The coil former of a small relay magnet carries 6,050 turns of wire, at most 0.084 mm over the enamel, and insulates them from the steel at up to about 90 °C. Take the core's axis and the yoke's inner face as datums. The core is 4 mm across and 13.6 mm long from that face to its 7.2 mm head, which must trap the former without rattle. The yoke's back is 13 mm wide and 1.2 mm thick; its leg passes 7.5 mm from the axis, and the bend between them has an inside radius of 0.6 mm. Two 1 mm solder pins, with a fine knurl 0.05 mm proud where they are pressed in, stand parallel to the back, pointing toward the leg, 7.825 mm either side of the axis and 0.425 mm behind the face. They start 2.4 mm from the axis toward the leg. The case walls are 9.2 mm to each side and 1.9 mm behind the face. The former must not turn. Yearly need: 300,000.

Soldering at the pins and a hot winding call for glass-filled PBT, injection moulded in a tool split along the axis, with slides for the ends and the bore.

The barrel is 5.85 mm across over a bore of 4.1 mm at its middle, so the wall is almost 0.9 mm. The cheeks are 14.2 mm across, 0.4 mm clear of the yoke's leg, and 0.8 mm thick at the rim. A sharp edge on the back cheek would cut 0.03 mm into the radius of the yoke's bend, which would hold the former off the face there. That edge therefore has a 0.3 mm chamfer, which leaves 0.5 mm of the rim. Wound to 13.7 mm, the groove offers about 46 mm²; the wire needs 6,050 x 0.084² = 43 mm². It fits, but tightly.

The body is 13.4 mm long. Four pips on the front cheek fill the last 0.2 mm and crush under the core's head, which takes up the tolerance. Moulded at just that height they would have nothing to give, and a short former would rattle. They are moulded 0.35 mm high, which leaves 0.15 mm to crush.

Two blocks on the back cheek stand 13.3 mm apart and straddle the yoke, so the former can't turn. They also hold the pins, whose knurl bites into holes of 0.99 mm, 3.4 mm deep, with over 0.6 mm of plastic round them.

CAD program (CadQuery, mm):

```python
"""Bobbin. Two blocks on the back cheek hold the tags, and straddle the yoke against turning."""

from math import radians, tan
import cadquery as cq

DRAFT = 0.5
SLOPE = tan(radians(DRAFT))
PLAY = 0.2
CUT_PLAY = 0.3
SIDES = (1, -1)
YOKE_T = 1.2
YOKE_W = 13
BACK_Y = -11.6
POLE_Y = 4.2
CORE_D = 4
POLE_T = 1
BOBBIN_Y = BACK_Y + YOKE_T
CORE_L = POLE_Y - POLE_T - BOBBIN_Y
BOBBIN_L = CORE_L - PLAY
CHEEK_D = 14.2
CHEEK_T = 0.8
CHEEK_CHAMFER = 0.3  # clears the inside radius of the yoke's bend
PIP_H = PLAY + 0.15  # the core's head crushes the excess
BARREL_D = 5.85
TAG_D = 1
TAG_FOOT = 2.4
TAG_SUNK = 3.4
TAG_FIT = 0.01
TAG_BLOCK = 2.35
TAG_WEB = 4
TAG_X, TAG_LEVEL = (YOKE_W + CUT_PLAY + TAG_BLOCK) / 2, CHEEK_T - TAG_BLOCK / 2 - 0.05


def winding_room(d):
    """The groove between the bobbin's drafted cheeks, out to the diameter d."""
    flare = (d - BARREL_D) * SLOPE
    low, high = CHEEK_T + (CHEEK_D - BARREL_D) * SLOPE, BOBBIN_L - CHEEK_T - (CHEEK_D - BARREL_D) * SLOPE
    return (
        cq.Sketch()
        .polygon([
            (BARREL_D / 2, low),
            (d / 2, low - flare),
            (d / 2, high + flare),
            (BARREL_D / 2, high),
            (BARREL_D / 2, low),
        ])
        .vertices("<X")
        .fillet(0.25)
        .reset()
    )


top = TAG_FOOT + TAG_SUNK
tags = [(s * TAG_X, TAG_LEVEL) for s in SIDES]

bobbin = cq.Workplane("XY").circle(CHEEK_D / 2).extrude(BOBBIN_L)
bobbin = bobbin.faces("<Z").edges().chamfer(CHEEK_CHAMFER)
groove = cq.Workplane("XZ").placeSketch(winding_room(CHEEK_D)).revolve(360, (0, 0, 0), (0, 1, 0))
bobbin = bobbin.cut(groove)

blocks = (
    cq.Workplane("ZX")
    .pushPoints([(z, x) for x, z in tags])
    .rect(TAG_BLOCK, TAG_BLOCK)
    .extrude(top, taper=DRAFT)
)
# web from the cheek to the blocks
web = (
    cq.Workplane("ZX")
    .rect(TAG_LEVEL + TAG_BLOCK / 2, 2 * TAG_X, centered=(False, True))
    .extrude(TAG_WEB, taper=DRAFT)
)
# pips, as moulded, for the core's head to crush
pips = (
    cq.Workplane("XY", origin=(0, 0, BOBBIN_L))
    .polarArray(BARREL_D / 2, 0, 360, 4)
    .circle(0.4)
    .extrude(PIP_H)
)
bobbin = bobbin.union(blocks).union(web).union(pips)

tag_holes = (
    cq.Workplane("XZ", origin=(0, top, 0))
    .pushPoints(tags)
    .circle((TAG_D - TAG_FIT) / 2)
    .extrude(TAG_SUNK)
)

waist = (CORE_D + PLAY / 2) / 2
mouth = waist + SLOPE * BOBBIN_L / 2
bore = (
    cq.Workplane("XZ")
    .polyline([(0, 0), (mouth, 0), (waist, BOBBIN_L / 2), (mouth, BOBBIN_L), (0, BOBBIN_L)])
    .close()
    .revolve(360, (0, 0, 0), (0, 1, 0))
)

result = bobbin.cut(tag_holes).cut(bore)
```
